The base of a driving robot has two horizontal deck plates, 125 mm apart. A lift stands on the upper one, close to its front edge. This part stiffens that edge; a second one does the same for the lower deck.

- Lies flat against the inner face of its deck, parallel to the front edge and about flush with it.
- Each deck has two 6.6 mm holes for it, 200 mm apart and 15 mm behind the edge.
- Two lift supports press on the upper deck 84 mm to either side of the middle, starting 25 mm behind the hole line. Together they bring up to 440 N.
- Room: 300 mm in length; a power converter begins 18 mm behind the hole line.
- Dry indoor use.
- Two robot parts a year, both alike.

The part needs bending stiffness and two screw points, so a stock section does the whole job. I choose 30 × 30 mm slotted profile in 6063-T6. Its 15 mm half-width puts the front face flush with the deck and leaves 3 mm to the converter.

The slots open 6.2 mm wide between 3 mm lips and take M6 nuts from the open ends. The beam therefore needs no cross holes, and the nuts slide to wherever the deck's holes fall. At 250 mm long it runs 25 mm past each screw.

Strength is ample. Even with the whole 440 N midway between its screws, the moment would be 440 × 0.2 / 4 = 22 N m. Over a section modulus of about 3,000 mm³ that is 7 MPa. Two saw cuts and black anodising finish it.

The model, in OpenSCAD:

```openscad
// Cross beam.

$fn = 96;

CORE_6 = 5;  // tapping drill
BEAM = 30;
SLOT = 6.2;
SLOT_LIP = 3;
SLOT_DEEP = 9.2;
SLOT_WIDE = 14;
CROSS_BEAM_L = 250;

module beam_section() {
    face = BEAM / 2;
    lip = BEAM / 2 - SLOT_LIP;
    floor_y = BEAM / 2 - SLOT_DEEP;
    half = [
        [3.6, floor_y],
        [SLOT_WIDE / 2, floor_y + 3.4],
        [SLOT_WIDE / 2, lip],
        [SLOT / 2, lip],
        [SLOT / 2, face],
        [face - 1.5, face]
    ];
    side = concat(
        [for (i = [len(half) - 1 : -1 : 0]) half[i]],
        [for (p = half) [-p[0], p[1]]]
    );
    polygon([
        for (k = [0 : 3], p = side)
            [p[0] * cos(90 * k) - p[1] * sin(90 * k),
             p[0] * sin(90 * k) + p[1] * cos(90 * k)]
    ]);
}

module profile_beam(length) {
    rotate([90, 0, 90])
        linear_extrude(height = length)
            difference() {
                beam_section();
                circle(d = CORE_6);
            }
}

profile_beam(CROSS_BEAM_L);
```
